This shaft takes torque from a reducer's coupling out through a flameproof cap to a track wheel. Take z = 0 at the inner face of the outer bearing, positive toward the wheel; mm.

- Two 6205 bearings (25 x 52 x 15): z 0 to 15 and -43 to -28. The inner one is kept by a DIN 471 circlip.
- Between them the cap has a bore of 30 from z -27 to -1. The gap there must be 0.18 to 0.24 on the diameter.
- Seal sleeve, bore 25: z 15 to 25.
- Wheel hub, bore 25: z 25 to 63, key 8 x 7 x 28. An end plate 4 thick bears on it, held by an M8 x 20 screw.
- Coupling, bore 20: from z -52 inward, key 6 x 6 x 25. The reducer's own shaft ends at z -83.

Torque is 33 N m, 50 at peak. At z 52 the wheel adds 490 N upward and 600 N across, and in a turn 441 N along the axis, 113 below it. Wet outside. 80 a year.

Torque settles the thin end: 50 N m in 20 mm gives 32 MPa before the keyway's notch. Bending at the outer bearing peaks in a turn: 490 x 45 + 441 x 113 one way and 600 x 45 across it make 77 N m, or 50 MPa in 25 mm. Stainless 316 bears both and does not rust beside the seal. It need not be hard, because the seal runs on the sleeve.

The shaft is 143 long and turned from both ends. A collar 29.8 across and 28 long does two jobs: its ends are the bearings' shoulders, and its surface forms the flame gap of 0.2 in the cap's bore. The journals are 25.01 for a press fit. Outside the outer bearing the shaft drops to 24.96, so sleeve and hub slide on.

It ends at z 62, 1 mm inside the hub's face, so that the end plate clamps the hub and not the shaft. The M8 thread is 18 deep. Both keyways lie in line and are milled in one setting.

The model, in CadQuery:

```python
"""Drive shaft."""

import cadquery as cq

PLAY = 0.04
SHAFT_D = 25
JOURNAL_D = 25.01  # k6
BEARING_W = 15
FLAME_D = 30
FLAME_GAP = 0.2
COLLAR_L = 28
CIRCLIP_GROOVE = (23.9, 1.3)  # DIN 471 for a shaft of 25
SHAFT_ENDS = (-81, 62)
HUB_KEY = (8, 7, 28, 43, 8.5)  # DIN 6885: width, height, length, place along the shaft, floor from the axis
COUPLING_KEY = (6, 6, 25, -66, 6.5)
COUPLING_SIZE = (20, 36, 60)
PITCH = {3: 0.5, 4: 0.7, 5: 0.8, 6: 1, 8: 1.25, 16: 1.5, 20: 1.5}
TAP_DRILL = {3: 2.5, 4: 3.3, 5: 4.2, 6: 5, 8: 6.8, 16: 14.5, 20: 18.5}
END_THREAD = (8, 18)


def turned(points):
    """A round piece, its half section through (diameter, z) or (diameter, z, chamfer)."""
    spots, out = [cq.Vector(p[0] / 2, p[1]) for p in points], []
    for k, (p, spot) in enumerate(zip(points, spots)):
        ends = (spots[k - 1], spots[(k + 1) % len(spots)])
        out += [spot + (end - spot).normalized() * p[2] for end in ends] if len(p) == 3 else [spot]
    return cq.Workplane("XZ").polyline([(v.x, v.y) for v in out]).close().revolve(360, (0, 0), (0, 1))


def drill_depth(m, depth):
    """How deep the tap drill's point goes for a blind thread."""
    return depth + 3 * PITCH[m] + 0.3 * TAP_DRILL[m]


def tapped_hole(m, depth):
    """The tool for a blind tapped hole, down from the origin."""
    core, tip = TAP_DRILL[m], -drill_depth(m, depth)
    return turned([(0, 0), (m, 0), (m, -depth), (core, -depth), (core, tip + 0.3 * core), (0, tip)])


def groove(d, floor, start, end):
    return [(d, start), (floor, start), (floor, end), (d, end)]


def circlip_groove(d, z, way):
    return groove(d, CIRCLIP_GROOVE[0], z, z + CIRCLIP_GROOVE[1] * way)


(tail, nose), inner, stub = SHAFT_ENDS, -COLLAR_L - BEARING_W, COUPLING_SIZE[0] - PLAY
part = turned([
    (0, nose),
    (SHAFT_D - PLAY, nose, 1),
    (SHAFT_D - PLAY, BEARING_W),
    (JOURNAL_D, BEARING_W - 0.4),
    (JOURNAL_D, 0),
    (FLAME_D - FLAME_GAP, 0, 0.3),
    (FLAME_D - FLAME_GAP, -COLLAR_L, 0.3),
    (JOURNAL_D, -COLLAR_L),
    *circlip_groove(JOURNAL_D, inner, -1),
    (JOURNAL_D, inner - 5, 0.5),
    (stub, inner - 5, 1),
    (stub, tail, 1),
    (0, tail),
])
for width, _, length, z, floor in (HUB_KEY, COUPLING_KEY):
    part = part.cut(cq.Workplane("YZ", origin=(floor, 0, z)).slot2D(length, width, 90).extrude(10))
part = part.cut(tapped_hole(*END_THREAD).translate((0, 0, nose)))

result = part
```
